The first gear of a classroom robot's drive sits directly on the motor shaft. The shaft is 2 mm in diameter and stands 9.5 mm out of the motor's face. A straight knurl, 2.1 mm across, runs from 4.75 to 8.75 mm from that face.

The pinion drives an acetal wheel of 33 teeth, module 0.5, 20° pressure angle, profile shift −0.25, on an axis 11.5 mm away. The wheel's teeth lie between 5.9 and 8.9 mm from the motor's face. The motor's boss ends at 1.6 mm, and a fixed rib starts at 9.9 mm.

The motor runs at up to 12,500 rpm and stalls at 2.7 mN m. The gears are greased once and should run quietly. Quantity: 600 a year.

An 11.5 mm centre distance and a 33-tooth wheel leave 13 teeth for the pinion. So few teeth would be undercut, so I shift the profile by +0.25, which the wheel's −0.25 matches.

The load is small. A stall gives 2.7 / 3.25 = 0.83 N at the teeth, about 2 MPa at the root over the wheel's 3 mm face. Acetal carries that easily and runs quietly in grease.

I hob the teeth on turned bar and ream the bore to 2 mm. The 2.1 mm knurl bites 0.05 mm into it on each side and carries the torque without a screw. There is 1.75 mm of material between bore and tooth root to hold the press fit.

The pinion is 5.5 mm long. With its outer end flush with the shaft's, it covers the whole knurl and overlaps the wheel on both sides. A 0.3 mm chamfer at the motor end starts it on the shaft.

The model, in FreeCAD:

```python
"""Motor pinion. z = 0 is its motor end, 4 mm from the motor's face; z points away from the motor."""

import math
import FreeCAD as App
import Part
from FreeCAD import Vector

MODULE = 0.5
PINION_TEETH = 13
SHIFT = 0.25
PRESSURE_ANGLE = 20
BACKLASH = 0.08
ROOT_R = 0.18
MOTOR_PINION_L = 5.5
MOTOR_SHAFT_D = 2
SHAFT_CHAMFER = 0.3


def gear_outline(teeth, shift):
    """Involute spur teeth; one points along +x."""
    angle = math.radians(PRESSURE_ANGLE)
    pitch = MODULE * teeth / 2
    base, tip, root = pitch * math.cos(angle), pitch + MODULE * (1 + shift), pitch - MODULE * (1.25 - shift)
    thickness = MODULE * (math.pi / 2 + 2 * shift * math.tan(angle)) - BACKLASH / 2
    involute = lambda a: math.tan(a) - a
    half = lambda r: thickness / (2 * pitch) + involute(angle) - involute(math.acos(min(base / r, 1)))
    polar = lambda r, a: Vector(r * math.cos(a), r * math.sin(a), 0)
    flank, step = (base, (2 * base + tip) / 3, tip), 2 * math.pi / teeth
    foot, toe = math.sqrt(root * (root + 2 * ROOT_R)), half(root) + math.asin(ROOT_R / (root + ROOT_R))  # the ends of the root's fillet
    edges = []
    for middle in (k * step for k in range(teeth)):
        sides = []
        for side in (-1, 1):
            start, end = polar(root, middle + side * toe), polar(foot, middle + side * half(foot))
            center = polar(root + ROOT_R, middle + side * toe)
            bulge = (start - center) + (end - center)
            bulge.normalize()
            sides.append([
                Part.Arc(start, center + bulge * ROOT_R, end).toShape(),
                Part.LineSegment(*[polar(r, middle + side * half(r)) for r in (foot, base)]).toShape(),
                Part.Arc(*[polar(r, middle + side * half(r)) for r in flank]).toShape(),
            ])
        edges += sides[0]
        edges.append(Part.Arc(*[polar(tip, middle + side * half(tip)) for side in (-1, 0, 1)]).toShape())
        edges += reversed(sides[1])
        edges.append(Part.Arc(*[polar(root, middle + a) for a in (toe, step / 2, step - toe)]).toShape())
    return Part.Face(Part.Wire(edges))


pinion = gear_outline(PINION_TEETH, SHIFT).extrude(Vector(0, 0, MOTOR_PINION_L))
pinion = pinion.cut(Part.makeCylinder(MOTOR_SHAFT_D / 2, MOTOR_PINION_L))  # reamed; the shaft's knurl bites into it
pinion = pinion.cut(Part.makeCone(MOTOR_SHAFT_D / 2 + SHAFT_CHAMFER, MOTOR_SHAFT_D / 2, SHAFT_CHAMFER))

result = pinion
Part.show(result)
```
